A 24 V brake coil of 820 turns of 0.224 mm enamelled wire needs a former that keeps it off the steel at up to 110 °C. It drops into a ring pocket 33 to 46 mm across and 12.5 mm deep from the magnet's pole face, whose outer wall has a slot 4 mm wide, 8 mm deep and open at 30 mm radius, where both coil leads come out. Nothing may stand above the pole face, because an armature closes onto it, and the leads must be shielded from that armature; 3,000 a year will be potted in place.

Copper alone needs 820 x 0.039 = 32 mm², and the pocket is small, so every wall counts. Glass-filled PBT moulds at 0.9 mm, stands the heat and insulates.

The spool is 33.2 mm in the bore, 45.8 mm outside and 12.2 mm long. That leaves 0.1 mm all round and sinks it 0.3 mm below the pole face. The winding space is about 5.2 x 10.2 mm, which the copper fills to some 60%: the wire must be laid in layers.

One core forms the bore and two slides form the groove. The bore therefore widens by 0.12 mm in radius along its length, and both cheeks thicken from 0.9 mm at the rim to about 1 mm at the root, for draft.

A tongue 3.6 mm wide reaches out to 29.5 mm radius in the slot. It stops the bobbin from turning, covers the leads toward the armature to within 0.5 mm of the slot's mouth at 30 mm, and takes the gate at its end; the 0.5 mm is room for the gate's mark. A tongue to 26 mm would stop the bobbin just as well, but would leave the last 4 mm of the leads bare toward the armature.

CAD program (CadQuery, mm):

```python
"""Brake bobbin. z = 0 is its end toward the armature, 0.3 mm below the pole face, and z runs down into the pocket."""

import cadquery as cq

POCKET_ID = 33
POCKET_OD = 46
BOBBIN_L, BOBBIN_WALL, BOBBIN_PLAY, BOBBIN_TAPER = 12.2, 0.9, 0.2, 0.12
BOBBIN_R, TONGUE_W, TONGUE_TO = 0.4, 3.6, 29.5  # the tongue clocks the bobbin and shields the wires in the slot, whose mouth is at 30
WINDING_ID = POCKET_ID + BOBBIN_PLAY + 2 * (BOBBIN_WALL + BOBBIN_TAPER)

BOBBIN_BORE, BOBBIN_D = POCKET_ID + BOBBIN_PLAY, POCKET_OD - BOBBIN_PLAY
BOBBIN_GROOVE = [(BOBBIN_D / 2, BOBBIN_WALL), (WINDING_ID / 2, BOBBIN_WALL + BOBBIN_TAPER),
                 (WINDING_ID / 2, BOBBIN_L - BOBBIN_WALL - BOBBIN_TAPER), (BOBBIN_D / 2, BOBBIN_L - BOBBIN_WALL)]
BOBBIN_INSIDE = [(BOBBIN_BORE / 2 + BOBBIN_TAPER, BOBBIN_L), (BOBBIN_BORE / 2, 0)]

bobbin = (
    cq.Workplane("XZ")
    .polyline([(BOBBIN_D / 2, 0), *BOBBIN_GROOVE, (BOBBIN_D / 2, BOBBIN_L), *BOBBIN_INSIDE])
    .close()
    .revolve(360, (0, 0, 0), (0, 1, 0))
    .edges(cq.selectors.RadiusNthSelector(2))  # both corners at the bottom of the groove
    .fillet(BOBBIN_R)
)
tongue = (
    cq.Workplane("XY", origin=(0, WINDING_ID / 2, 0))
    .box(TONGUE_W, TONGUE_TO - WINDING_ID / 2, BOBBIN_WALL, centered=(True, False, False))
)

result = bobbin.union(tongue, clean=True)
```
